An upright wall separates a clean bench's work space from the pressure chamber behind it. The air filter seals against its rear face.

Datum: rear face, mid-width, top of the cabinet floor; x right, z up, in mm.

- Side walls at x ±898.8; ceiling underside at z 658.8.
- The floor has 1.2 thick upturned flanges along both side walls, their tops at z 23.8. No air may pass beside them.
- Filter media 1,700 × 520, centred at z 343.8. The gasket is 12 wide, its centre line 10 outside the media.
- Filter rails are welded to the rear face at z 36 to 64 and 627 to 655.
- Eight 14 mm posts on M4 studs hold a diffuser in front: x 0 and ±816 at z 111.8 and 591.8; x ±828 at z 351.8.
- Load: an 8 kg filter, and 300 Pa over the whole wall and filter, 1,797.6 × 658.8, 355 N forwards.
- 400 needed a year.

The gasket needs one flat, unbroken face, so the wall is a single 1.2 mm DC01 sheet, laser-cut, with 25 mm flanges folded to the rear for welding to floor, ceiling and sides. The folds also stiffen it against the 355 N push.

The window equals the media, 1,700 × 520 mm. The gasket's inner edge then lands 4 mm outside it, on plain sheet.

All eight diffuser posts fall inside the window. Lugs 24 mm wide reach in to carry them, each with a 4 mm hole for a clinch stud. They cover under 1% of the media.

The floor's side flanges stand where this wall's own side flanges would go. I stop those 25 mm above the floor and let flat tongues, 20.8 mm high, run out beside the floor's flanges. What remains open at the corners is small enough for sealant.

The tongues measure 1,794 mm across and the floor's flanges stand 1,795.2 mm apart. Tongues of 1,795 mm would leave 0.1 mm a side, less than a folded floor of this width can hold, and the wall might jam. Sealant fills the 0.6 mm left at each side.

The model, in build123d:

```python
"""Filter frame.

Origin: front face, mid-width, mid-height (329.4 above the top of the cabinet floor); x right, y down, z to the rear.
The constants and places below are the whole bench's: y back from the cabinet's front, z up from the ground.
"""

from build123d import *

WIDTH, DEPTH, HEIGHT = 1800, 747, 2040
T = 1.2
LIP = 25
BEND_R = 2                                 # inside radius of the bends
BEND = BEND_R + T
BASE_Z = 670
WORK_Z = 740
DECK_Z, BULKHEAD_Y = 1330, 200
POST_W = 50
OUTER_X, INNER_X = WIDTH / 2, WIDTH / 2 - POST_W
COVER_D = 70
COVER_Z = 1305
TAB_Y = -28
TAB_UP = 7
HINGE_X = 865
STAY_X = 877
STAY_Z = (1875, 1500)
BACK_H = (HEIGHT - BASE_Z) / 2
BACK_PITCH = 296
BEARER_PITCH = 188
SEAL_GAP = 2
REVEAL_W = 402
REVEAL_H = 535
JAMB_W = 62
LEDGE_H = 35
WINDOW_Y, WINDOW_Z = JAMB_W + REVEAL_W / 2, DECK_Z - LEDGE_H - REVEAL_H / 2
GLASS = 5
PAD = 2
PANE_X = OUTER_X - SEAL_GAP - GLASS
SOCKET_Z = (970, 885)
SOCKET_PITCH = 38
FRAME_Y, FRAME_H = 2 * WINDOW_Y, DECK_Z - BASE_Z - T     # sealing face of the filter frame
HEPA_W = 1740
HEPA_H = 560
HEPA_RIM = 20
HEPA_Z = 1015
MEDIA = (HEPA_W - 2 * HEPA_RIM, HEPA_H - 2 * HEPA_RIM)
DIFFUSER_Z = 1041
PERF_PITCH = (12, 24)
PILLAR_DROP = 18
BLOWER_X = 437
BLOWER_Y = 665
BLOWER_HOLES = (254, 126)
PREFILTER, PREFILTER_X, PREFILTER_Y = (620, 360, 15), 400, 460
OPENING = 430
SASH_Y = -6
SASH_H = 660
BELT_X = 600
SASH_TOP = WORK_Z + PAD + OPENING + SASH_H
TUBE_Z = 1940
WIND_R = 28
TUBE_Y = SASH_Y + WIND_R
BRACKET_X = 830
ROCKER_X = 455
INLET_Y = 670
INLET_Z = 1738
RELAY_X = 470
RELAY_Z = 1640
TERMINAL_X = {"fan 1": -120, "fan 2": -95, "UV": -49, "LED 1": -26, "LED 2": -5, "socket": 36, "motor": 67, "mains": 119}
SHUT_AT = (-128, 52)
KEY_LINK_AT = (22, 38)
LED_L = 1170
LED_Y = (45, 80)
CLIP_X = 400
UV_Y = 135
SENSOR_X = 150
SENSOR_Z = 1500
TAP_Y = 640
SWITCH_X = -BELT_X - 58
SWITCH_Y = 28
SWITCH_Z = SASH_TOP - OPENING - 4.5
SQUARE = 40
LEG_X = OUTER_X - SQUARE / 2
FIXING_PITCH = 500
CLINCH_HOLE = {3: 4.2, 4: 5.4, 5: 6.4, 6: 8.7}
GROMMET_HOLE = 20
BARB_HOLE = 6.4
SIDES = (1, -1)
UP, DOWN, FRONT, REAR, RIGHT, LEFT = (0, 0, 1), (0, 0, -1), (0, -1, 0), (0, 1, 0), (1, 0, 0), (-1, 0, 0)
ON, UNDER = (Align.CENTER, Align.CENTER, Align.MIN), (Align.CENTER, Align.CENTER, Align.MAX)


def site(x, y, z, way):
    """A place whose z axis points along way."""
    return Location(Plane((x, y, z), x_dir=(0, way[0], 0) if way[0] else RIGHT, z_dir=way))


def spread(places, points):
    return [place * Pos(*point) for place in places for point in points]


def corners(dx, dy):
    return [(i * dx / 2, j * dy / 2) for i in SIDES for j in SIDES]


FRAME_AT = site(0, FRAME_Y - T, (BASE_Z + T + DECK_Z) / 2, REAR)
HANDS = [Rot(0, 0, 0), Rot(0, 180, 0)]     # a right-hand piece, turned over, serves on the left
TURNS = [Rot(0, 0, 0), Rot(0, 0, 180)]
TABS = [Pos(0, TAB_Y, COVER_Z + TAB_UP) * turn * Pos(INNER_X + T, 0, 0) for turn in TURNS]
COVER_SCREWS = [tab * site(-18, 0, -TAB_UP, DOWN) for tab in TABS]
HINGES, LEAF_HOLES = [Pos(i * HINGE_X, 0, HEIGHT) for i in (-1, 0, 1)], [(-20, 20), (20, 20)]
COVER_LEAVES = [hinge * TURNS[1] for hinge in HINGES]
STAY_FEET, STAY_HOLES = [site(s * STAY_X, 0, STAY_Z[0], FRONT) for s in SIDES], [(-12, 0), (12, 0)]
WALLS = [Pos(0, WINDOW_Y, WINDOW_Z) * turn for turn in TURNS]
JAMBS = [wall * Rot(a, 0, 0) * Pos(INNER_X, -REVEAL_W / 2, 0) for wall in WALLS for a in (0, 180)]
STRIPS = spread(JAMBS, [(PANE_X - SEAL_GAP - INNER_X, 0, 0)])
BACKS = [site(0, DEPTH, BASE_Z + BACK_H * (i + 0.5), REAR) for i in range(2)]
FILTER_AT = site(0, FRAME_Y, HEPA_Z, REAR)
BLOWERS = [Pos(s * BLOWER_X, BLOWER_Y, DECK_Z + T) for s in (-1, 1)]
GRILLES = [Pos(s * PREFILTER_X, PREFILTER_Y, HEIGHT) for s in SIDES]
DIFFUSER_AT = site(0, FRAME_Y - T, DIFFUSER_Z, FRONT)
PILLARS = [DIFFUSER_AT * Pos(0, -PILLAR_DROP) * turn * Pos(i * PERF_PITCH[0], j * PERF_PITCH[1]) * Rot(0, 0, 0 if j else -90)
           for turn in TURNS for i, j in [(-68, 10), (0, 10), (68, 10), (69, 0)]]
BRACKETS = [Pos(0, TUBE_Y, TUBE_Z) * hand * Pos(BRACKET_X, 0, 0) for hand in HANDS]
INLET_AT = site(OUTER_X, INLET_Y, INLET_Z, RIGHT)
SOCKETS = [site(INNER_X, JAMB_W / 2, z, LEFT) for z in SOCKET_Z]
LEDS = [site(0, y, DECK_Z, DOWN) for y in LED_Y]
UV_AT = Pos(0, UV_Y, DECK_Z + T)
SWITCH_AT = site(SWITCH_X, SWITCH_Y, SWITCH_Z, FRONT)
SENSOR_AT, SENSOR_HOLES, TAP_AT = site(SENSOR_X, BULKHEAD_Y, SENSOR_Z, FRONT), [(-26, 0), (26, 0)], Pos(SENSOR_X, TAP_Y, DECK_Z + T)
SENSOR_SCREWS = spread([SENSOR_AT], SENSOR_HOLES)
INLET_HOLES, SWITCH_HOLES = [(-20, 0), (20, 0)], [(-11.1, 5.15), (11.1, -5.15)]
INLET_SCREWS, SWITCH_SCREWS = spread([INLET_AT], INLET_HOLES), spread([SWITCH_AT], SWITCH_HOLES)
FIXINGS = [site(x, DEPTH / 2 + y, BASE_Z, DOWN) for x, y in corners(2 * LEG_X, FIXING_PITCH)]
BACK_HOLES = [(i * BACK_PITCH, j * (BACK_H - LIP) / 2) for i in range(-3, 4) for j in (-1, 0, 1) if j or abs(i) == 3]
GRILLE_HOLES = corners(PREFILTER[0] - 120, PREFILTER[1] + 24)
UV_HOLES = [(s * 470, 0) for s in SIDES]
STRIP_SCREWS = [site(-13, 0, z, REAR) for z in (-200, 0, 200)]
BRACKET_SCREWS = [site(45, -TUBE_Y, s * 25, FRONT) for s in SIDES]
SCREWS = {
    "back": spread(BACKS, BACK_HOLES),
    "grille": spread(GRILLES, GRILLE_HOLES),
    "hinge": spread(HINGES, LEAF_HOLES),
    "leaf": spread(COVER_LEAVES, LEAF_HOLES),
    "stay": spread(STAY_FEET, STAY_HOLES),
    "blower": spread(BLOWERS, corners(*BLOWER_HOLES)),
    "clip": spread(LEDS, [(-CLIP_X, 0), (CLIP_X, 0)]),
    "UV": spread([UV_AT], UV_HOLES),
    "strip": [strip * screw for strip in STRIPS for screw in STRIP_SCREWS],
    "guide": [site(s * (INNER_X + 33), 0, DECK_Z + 40 + 210 * i, FRONT) for s in SIDES for i in range(3)],
    "stop": [site(s * (INNER_X + 10), 0, SASH_TOP + 10, FRONT) for s in SIDES],
    "bracket": [bracket * screw for bracket in BRACKETS for screw in BRACKET_SCREWS],
}
SOCKET_SCREWS = spread(SOCKETS, corners(SOCKET_PITCH, SOCKET_PITCH))


def back_row(z):
    return [p for p in SCREWS["back"] if abs(p.position.X) < INNER_X and abs(p.position.Z - z) < LIP]


def side_nuts(s):
    return [p for use in ("back", "guide", "stop", "bracket", "stay") for p in SCREWS[use] if s * p.position.X > INNER_X]


JAMB_NAMES = ["Socket jamb-1", "Jamb-1", "Jamb-2", "Jamb-3"]
NUTS = {
    3: {"Right side-1": INLET_SCREWS, "Switch bracket-1": SWITCH_SCREWS, "Socket jamb-1": SOCKET_SCREWS, "Bulkhead-1": SENSOR_SCREWS},
    4: {"Right side-1": side_nuts(1), "Left side-1": side_nuts(-1), "Floor pan-1": back_row(BASE_Z),
        "Deck-1": back_row(DECK_Z + LIP) + SCREWS["blower"] + SCREWS["clip"] + SCREWS["UV"],
        "Roof-1": back_row(HEIGHT) + SCREWS["grille"] + SCREWS["hinge"],
        "Front cover-1": SCREWS["leaf"] + COVER_SCREWS,
        **{name: SCREWS["strip"][3 * i:3 * i + 3] for i, name in enumerate(JAMB_NAMES)}},
    5: {"Deck-1": [TAP_AT]},
    6: {"Floor pan-1": FIXINGS},
}
FEED_X, FEED_Z, LEAD_X, MAINS_X, LINK_X, FAN_LEAD_Z = 760, 1570, LED_L / 2 + 45, 700, 290, 1400
DROP_X = {load: RELAY_X + x for load, x in TERMINAL_X.items()}
GROMMETS = {
    "Bulkhead-1": [site(x, BULKHEAD_Y, z, FRONT) for x, z in [(FEED_X, FEED_Z), (DROP_X["fan 1"] - 5, FAN_LEAD_Z), (DROP_X["fan 2"] + 5, FAN_LEAD_Z)]],
    "Roof-1": [site(x, 0, HEIGHT - LIP, FRONT) for x in (MAINS_X, LINK_X)],
    "Deck-1": [Pos(x, y, DECK_Z + T) for x, y in [(LEAD_X, LED_Y[0]), (LEAD_X, LED_Y[1]), (INNER_X + 25, JAMB_W / 2)]],
}
EARTH_STUDS = [site(OUTER_X - T, INLET_Y - 50, INLET_Z + 40, LEFT), Pos(550, WINDOW_Y - BEARER_PITCH / 2, BASE_Z + T), site(ROCKER_X - 90, -45, HEIGHT - T, DOWN)]
STUDS = {"Right side-1": EARTH_STUDS[:1], "Floor pan-1": EARTH_STUDS[1:2], "Front cover-1": EARTH_STUDS[2:], "Filter frame-1": PILLARS}


def ties(host, along, *points):
    """Tie mounts on the inner face of a panel, each given by its two coordinates in that face."""
    normal, k, level = {"Bulkhead": (FRONT, 1, BULKHEAD_Y), "Deck": (UP, 2, DECK_Z + T), "Roof": (DOWN, 2, HEIGHT - T),
                        "Front cover": (REAR, 1, T - COVER_D), "Right side": (LEFT, 0, OUTER_X - T)}[host]
    return [(f"{host}-1", Location(Plane((*p[:k], level, *p[k:]), x_dir=Vector(along).cross(Vector(normal)), z_dir=normal))) for p in points]


def under_top(x):
    return [("Front cover-1", place) for _, place in ties("Roof", LEFT, (x, -48))]


def drop(load):
    return ties("Bulkhead", DOWN, (DROP_X[load], 1505))


def over_top(x):
    return ties("Bulkhead", UP, (x, 1880)) + ties("Roof", FRONT, (x, 90))


ROUTES = {
    "fan 1": drop("fan 1") + ties("Deck", LEFT, (220, 320), (-40, 320), (-300, 320)),
    "fan 2": drop("fan 2") + ties("Deck", REAR, (400, 340)),
    "UV": drop("UV"),
    "LED 1": drop("LED 1") + ties("Bulkhead", RIGHT, (510, 1375)),
    "LED 2": drop("LED 2") + ties("Bulkhead", RIGHT, (550, 1400)),
    "socket": drop("socket") + ties("Bulkhead", RIGHT, (620, 1430), (800, 1430)) + ties("Deck", FRONT, (870, 120)),
    "motor": drop("motor") + ties("Bulkhead", RIGHT, (680, 1455)) + ties("Bulkhead", UP, (818, 1580), (818, 1850)),
    "mains": ties("Bulkhead", RIGHT, (635, 1520)) + ties("Bulkhead", UP, (MAINS_X, 1660)) + over_top(MAINS_X)
    + ties("Right side", REAR, (340, INLET_Z), (520, INLET_Z)) + under_top(ROCKER_X + 70) + ties("Front cover", DOWN, (ROCKER_X, 1850), (ROCKER_X, 1580)),
    "link": over_top(LINK_X) + under_top(130) + ties("Front cover", DOWN, (KEY_LINK_AT[0], 1830), (KEY_LINK_AT[0], 1570)),
    "air": ties("Bulkhead", LEFT, (235, RELAY_Z)),
    "shut": ties("Bulkhead", LEFT, *[(x, RELAY_Z + SHUT_AT[1]) for x in (240, -60, -360)]) + ties("Bulkhead", DOWN, (-560, 1480)) + ties("Deck", FRONT, (-560, 80)),
}
MOUNTS = [mount for route in ROUTES.values() for mount in route]      # those that hang overhead are pushed into holes, the others stuck on
TIES, HUNG_TIES = [{host: [p for on, p in MOUNTS if on == host and (p.position.Z > HEIGHT - LIP) == hung] for host, _ in MOUNTS} for hung in (False, True)]


def folded(plane, points, start, end, t=T, radii=None):
    """Sheet that lies left of a polyline in plane, from start to end along the normal."""
    path = [Vector(p) for p in points]
    lefts = [Vector(UP).cross(b - a).normalized() for a, b in zip(path, path[1:])]
    inner = [p + (m + n) * t / (1 + m.dot(n)) for p, m, n in zip(path, lefts[:1] + lefts, lefts + lefts[-1:])]
    middle = plane.offset((start + end) / 2)
    with BuildPart() as sheet:
        with BuildSketch(middle):
            Polygon(*path, *inner[::-1], align=None)
        extrude(amount=(end - start) / 2, both=True)
        for n, r in enumerate(radii or [max(BEND_R, t)] * (len(path) - 2), 1):
            hollow, ridge = (inner[n], path[n]) if lefts[n - 1].cross(lefts[n]).Z > 0 else (path[n], inner[n])
            for corner, radius in ((hollow, r), (ridge, r + t)):
                fillet(sheet.edges().sort_by_distance(middle.from_local_coords(corner))[0], radius)
    return sheet.part


def pierce(at, places, size):
    """Holes (a diameter) or cut-outs (width, height) at places of the product, in the piece that stands at at."""
    with Locations(*[at.inverse() * place for place in places]):
        if isinstance(size, tuple):
            Box(*size, 8, mode=Mode.SUBTRACT)
        else:
            Cylinder(size / 2, 8, mode=Mode.SUBTRACT)


def fitting_holes(at, copy):
    for table, d in [(NUTS[m], CLINCH_HOLE[m]) for m in NUTS] + [(STUDS, 4), (GROMMETS, GROMMET_HOLE), (HUNG_TIES, BARB_HOLE)]:
        if table.get(copy):
            pierce(at, table[copy], d)


def partition(height, short=LIP):
    """An upright wall, flanged all round; its side flanges end short of the top."""
    x, y = OUTER_X - T, height / 2
    with BuildPart() as wall:
        add(folded(Plane.YZ, [(-y, LIP), (-y, 0), (y, 0), (y, LIP)], BEND - x, x - BEND))
        add(folded(Plane.XZ, [(-x, LIP), (-x, 0), (x, 0), (x, LIP)], LIP - y, y - short))
    return wall.part


with BuildPart() as wall:
    add(partition(FRAME_H, BEND))
    with Locations((0, (FRAME_H - LIP - T - BEND_R) / 2 + 0.5, 0)):      # tongues close the corners beside the floor's flanges
        Box(WIDTH - 4 * T - 2 * 0.6, LIP - BEND - 1, T, align=ON)      # 0.6 clear of each flange, for sealant
    pierce(FRAME_AT, [FILTER_AT], MEDIA)
    with Locations(*spread([FRAME_AT.inverse() * pillar for pillar in PILLARS], [(0, 11)])):      # lugs for the diffuser
        Box(24, 44, T, align=UNDER)
    fitting_holes(FRAME_AT, "Filter frame-1")

result = wall.part
```
